A measuring machine's vertical ram, an 80 x 70 mm tube, needs a top piece through which its belt drives it. From the middle of the ram's end (x right, y back, z up), the tube has M4 threads at (±33, ±28). A balance cylinder 30 mm across rises through the middle, its flange held by three M4 screws on a 39 mm circle, and the space round it inside the ram must breathe. The belt clamp, 72 mm long, sits at x 79 with its rear face at y 35, takes M5 screws at z 8 and 44, and pulls with up to 185 N. Two limit switches with 2 mm range face forward at y 48: the one at x 24 must trip on a lower edge, the one at x 87 on an upper edge, and stay tripped for 8 mm. Rubber buffers meet the piece at x -22, y 44. An M12x1 socket for the probe cable also goes here. A clip for that cable and the cylinder's air hose stands on an M4 post, screwed into the left face at y 5, z 6.

The belt runs beside the ram, so the head is a 12 mm plate with an ear to the right, and an arm standing up from the ear. The clamp needs height for its two screws: the arm is 47 mm wide, 12 mm thick and 52 mm tall. Plate and arm are milled from one block of 6061-T6, so no joint can slip under the belt's reversals.

The plate's right edge slants out to the ear. At the arm's root it is still 42 mm wide, and 185 N on a 31 mm lever gives about 6 MPa.

The whole rear face lies at y 47, 1 mm from the switches. The plate's lower edge trips one and the arm's top edge the other; both cover their switch for more than 8 mm. The strip behind the ram also meets the buffers from above and below.

Without its holes nothing could be fastened to the head, and the ram couldn't breathe. These go right through: a 30.4 mm hole in the middle to pass the cylinder, with M4 threads for its flange at (19.5, 0) and (-9.75, ±16.9); 4.5 mm holes at (±33, ±28) for the ram's screws; an M12x1 thread at (25, -19) for the socket; a 6 mm hole at (25, 19) to let the ram breathe; and M5 threads from front to back at x 79, z 8 and 44 for the clamp. The clip's post has an M4 thread 8 mm deep in the left face. The program draws threads at their outer diameter; their core holes are drilled smaller.

CAD program (build123d, mm):

```python
"""Ram head."""

from collections import defaultdict
from functools import cache
from build123d import *

WALL_IN = 16
WALL_OUT = 28
WALL = WALL_OUT - WALL_IN
RAM_W = 80
RAM_D = 70
RAM_HEAD_T = 12
RAM_ARM = (55, 102)
RAM_ARM_H = 52
DOWN, BACK, RIGHT = (0, 0, -1), (0, 1, 0), (1, 0, 0)
BORES = defaultdict(list)  # by piece: mouth, direction, diameter, depth, kind and pitch; threads are drawn at their outer diameter
BORES["Ram head"] = [
    ((0, 0, RAM_HEAD_T), DOWN, 30.4, RAM_HEAD_T, "drill", 0),  # passes the balance cylinder
    *[((x, y, RAM_HEAD_T), DOWN, 4, RAM_HEAD_T, "tap", 0.7) for x, y in ((19.5, 0), (-9.75, 16.89), (-9.75, -16.89))],  # for its flange
    *[((x, y, RAM_HEAD_T), DOWN, 4.5, RAM_HEAD_T, "drill", 0) for x in (-33, 33) for y in (-28, 28)],  # for the ram's screws
    ((25, -19, RAM_HEAD_T), DOWN, 12, RAM_HEAD_T, "tap", 1),  # for the probe cable's socket
    ((25, 19, RAM_HEAD_T), DOWN, 6, RAM_HEAD_T, "drill", 0),  # the ram breathes here
    *[((79, RAM_D / 2, z), BACK, 5, WALL, "tap", 0.8) for z in (8, 44)],  # for the belt clamp
    ((-RAM_W / 2, 5, RAM_HEAD_T / 2), RIGHT, 4, 8, "blind tap", 0.7),  # for the clip's post
]
RUN_OUT = 3  # pitches of core hole under a blind thread


def outline(plane, corners, *windows):
    """A sketch through corners (u, v) or (u, v, radius), less windows given in the same way."""
    with BuildSketch(plane) as drawn:
        for ring in (corners, *windows):
            Polygon(*[c[:2] for c in ring], align=None, mode=Mode.ADD if ring is corners else Mode.SUBTRACT)
            for corner in (c for c in ring if len(c) > 2 and c[2]):
                fillet(drawn.vertices().sort_by_distance((*corner[:2], 0))[0], corner[2])
    return drawn.sketch


def rect(u0, u1, v0, v1, radius=0):
    return [(u0, v0, radius), (u1, v0, radius), (u1, v1, radius), (u0, v1, radius)]


def holes(piece):
    """Cuts the holes that BORES lists for this piece."""
    tools = []
    for at, along, d, depth, kind, pitch in BORES[piece]:
        over = 0 if 1 in map(abs, along) else 0.02  # a slanted hole breaks cleanly through its faces
        tools.append(Solid.make_cylinder(d / 2, depth + 2 * over, Plane(at, z_dir=along).offset(-over)))
        if kind == "blind tap":
            floor = Vector(at) + Vector(along) * depth
            tools.append(Solid.make_cylinder((d - pitch) / 2, RUN_OUT * pitch, Plane(floor, z_dir=along)))
    add(tools, mode=Mode.SUBTRACT)


@cache
def make_ram_head():
    """It closes the ram's top; the upright arm takes the belt clamp. Its lower and upper edge trip the switches."""
    u, v = RAM_W / 2, RAM_D / 2
    with BuildPart() as head:
        extrude(outline(Plane.XY, [(-u, -v, 3), (u, -v, 3), (u + 26, v, 7), (RAM_ARM[1], v), (RAM_ARM[1], v + WALL), (-u, v + WALL, 3)]), RAM_HEAD_T)
        extrude(outline(Plane.XY, rect(*RAM_ARM, v, v + WALL)), RAM_ARM_H)
        holes("Ram head")
    return head.part


result = make_ram_head()
```
